The bell is the turning lid of an outrunner motor on a drone: it carries the magnet ring and drives the propeller. Heights are from the motor's mounting face.

Neighbours:
- Magnet ring: 88 mm outside, 85 mm bore, top at 30.5; its magnets end at 27.5.
- Shaft: 12.00 mm, pressed in; its head rests on the bell's top face at 36.
- Upper bearing: top at 28.5, inner ring 15.8 mm outside. Only that ring may be touched.
- Fixed parts below: neck 32 mm across up to 28.5; stator core 81 mm across up to 28.5; windings between radii 29 and 39 up to 30.5.
- Propeller hub: sits on the top face; two M4 screws 31 mm apart, reaching down to 30.

Duty: 115 N thrust, 4.5 N m, up to 4,400 rpm. The windings need cooling air, and rain must be able to leave.

Quantity: 1,800 a year.

Shaft bore, ring seat and bearing shoulder must run true to each other, so spigot, shoulder and bore are turned in one chucking. The vents are milled afterwards. Anodised 6061 keeps the turning mass low.

The magnet ring centres on an 84.95 mm spigot and is bonded. Torque gives 4.5 / 0.0425 = 106 N over about 670 mm² of glue, or 0.16 MPa.

Over the windings the top is only 2 mm thick, which leaves 3.5 mm of air. In the middle a 41 mm boss makes it 6 mm, enough for the full thread of the two M4 hub screws, and stays 1.5 mm above the fixed neck. A 15.5 mm shoulder goes on down to the bearing's inner ring and touches nothing else.

Eight slots 2.5 mm high open the rim just under the top, where spinning throws air and water outward. The shaft bore is 11.97 mm, a 0.03 mm press.

The part in CadQuery (millimetres):

```python
"""Rotor bell."""

import math
import cadquery as cq

MOTOR_D, MOTOR_H = 88, 36
NECK_TOP = 28.5
RING_Z = (7, 30.5)
BELL_SPIGOT, BELL_BORE, BELL_LOW, BELL_T, BELL_BOSS, BELL_BOSS_Z, BELL_HOLE = 84.95, 82, 27.7, 2, 41, 30, 11.97
VENTS, VENT_Z, VENT_H, VENT_CUTTER, VENT_PATH, VENT_ARC = 8, 31.5, 2.5, 16, 48.5, 21
SHOULDER_D = 15.5
HUB_SCREW_X = 15.5


def turned(profile):
    """A solid of revolution about z from its half section (radius, z)."""
    return cq.Workplane("XZ").polyline(profile).close().revolve(360, (0, 0), (0, 1))


def bell_profile():
    r, hole = MOTOR_D / 2, BELL_HOLE / 2
    return [(hole, NECK_TOP), (SHOULDER_D / 2, NECK_TOP), (SHOULDER_D / 2, BELL_BOSS_Z), (BELL_BOSS / 2, BELL_BOSS_Z), (BELL_BOSS / 2, MOTOR_H - BELL_T), (BELL_BORE / 2, MOTOR_H - BELL_T), (BELL_BORE / 2, BELL_LOW),
            (BELL_SPIGOT / 2 - 0.3, BELL_LOW), (BELL_SPIGOT / 2, BELL_LOW + 0.3), (BELL_SPIGOT / 2, RING_Z[1]), (r, RING_Z[1]), (r, MOTOR_H - 0.8), (r - 0.8, MOTOR_H), (hole + 0.4, MOTOR_H), (hole, MOTOR_H - 0.4)]


def vent():
    """The cutter's sweep along one vent, an arc slot centred on +x."""
    a, r = math.radians(VENT_ARC / 2), VENT_CUTTER / 2
    c, s = math.cos(a), math.sin(a)
    inner, outer = VENT_PATH - r, VENT_PATH + r
    tip_x, tip_y = VENT_PATH * c - r * s, VENT_PATH * s + r * c
    return (
        cq.Workplane("XY", origin=(0, 0, VENT_Z))
        .moveTo(inner * c, -inner * s)
        .threePointArc((inner, 0), (inner * c, inner * s))
        .threePointArc((tip_x, tip_y), (outer * c, outer * s))
        .threePointArc((outer, 0), (outer * c, -outer * s))
        .threePointArc((tip_x, -tip_y), (inner * c, -inner * s))
        .close()
        .extrude(VENT_H)
    )


part = turned(bell_profile())
for i in range(VENTS):
    part = part.cut(vent().rotate((0, 0, 0), (0, 0, 1), i * 360 / VENTS))

screw_holes = (
    cq.Workplane("XY")
    .pushPoints([(-HUB_SCREW_X, 0), (HUB_SCREW_X, 0)])
    .circle(2)
    .extrude(2 * MOTOR_H)
)

result = part.cut(screw_holes)
```
